- Locates a sheet-steel channel by a 6 mm hole in the strip beside it while its flanges are bent, holds it down, then pushes it out of the forming blocks.
- It slides in an 8 mm bore through a stripper plate 28 mm thick. Wanted play: 0.03 mm.
- At rest the forming blocks stand 16 mm beyond the stripper's strip face. The pilot must press on the strip 1 mm before they touch it.
- With the die shut it has been pushed back 27 mm; allow 3 mm more.
- The punch plate lies 32 mm behind the stripper at rest. It has a 26 mm hole for the spring, with a well round it 32 mm across and 6 mm deep.
- The spring behind it is 25 mm outside and 12.5 mm inside. It pushes with 184 N at rest and 597 N with the die shut.
- Oil mist, 40 to 60 strokes a minute, two shifts.
- 24 are needed a year.

The pressing face is a shoulder, where the 7.97 mm body steps down to the nose. It stands 17 mm beyond the stripper at rest, 1 mm ahead of the forming blocks. At 597 N on the ring outside the 6 mm hole, 21.6 mm², the pressure is 28 MPa, too low to mark mild steel.

The nose is a 3 mm cone from 5.98 to 4 mm. It centres the strip as the shoulder comes down.

At the other end is a head 30 mm across and 5 mm thick. It covers the whole end of the spring, and it stops against the back of the stripper, which sets the rest position. The gap and the well leave it 32 + 6 − 5 = 33 mm of travel, against the 30 mm needed. A 12 mm spigot, 6 mm long, keeps the spring central.

It is O1, turned in one piece, hardened and ground, since the body slides 17 mm through the stripper at every stroke.

The model, in FreeCAD:

```python
"""Sprung pilot. Its spring bears on z = 0."""

import FreeCAD as App
import Part
from FreeCAD import Vector

SHOE_T = 50
RISER_T = 20
BACKING_T = 20
HOLDER_T = 22
GAP = 32
BACKING_Z = SHOE_T + RISER_T
HOLDER_Z = BACKING_Z + BACKING_T
STRIPPER_Z = HOLDER_Z + HOLDER_T + GAP
PLAY = 0.03
HEAD_H = 5
SMALL_D = 6
PILOT_LEAD = 3
PILOT_D = SMALL_D - 0.02
PILOT_TIP_D = 4
FORM_SINK = 5
FORM_Z = HOLDER_Z + HOLDER_T - FORM_SINK
FLANGE_BLOCK_HEIGHT = 81
SPRUNG_D, SPRUNG_LEAD = 8, 1
SPRUNG_Z = FORM_Z + FLANGE_BLOCK_HEIGHT + SPRUNG_LEAD  # of the shoulder
SPRUNG_HEAD_D = 30
SPIGOT_D = 12
SPIGOT_L = 6
SPRUNG_L = HEAD_H + SPRUNG_Z - STRIPPER_Z
SPRUNG_PROFILE = [(SPIGOT_D, -SPIGOT_L), (SPIGOT_D, 0), (SPRUNG_HEAD_D, 0), (SPRUNG_HEAD_D, HEAD_H), (SPRUNG_D - PLAY, HEAD_H),
                  (SPRUNG_D - PLAY, SPRUNG_L), (PILOT_D, SPRUNG_L), (PILOT_TIP_D, SPRUNG_L + PILOT_LEAD)]


def turned(profile):
    """A solid of revolution about z, from (diameter, z) corners."""
    points = [Vector(d / 2, 0, z) for d, z in profile]
    half = Part.Face(Part.makePolygon(points + points[:1]))
    return half.revolve(Vector(0, 0, 0), Vector(0, 0, 1), 360)


profile = SPRUNG_PROFILE

result = turned([(0, profile[0][1]), *profile, (0, profile[-1][1])])
Part.show(result)
```
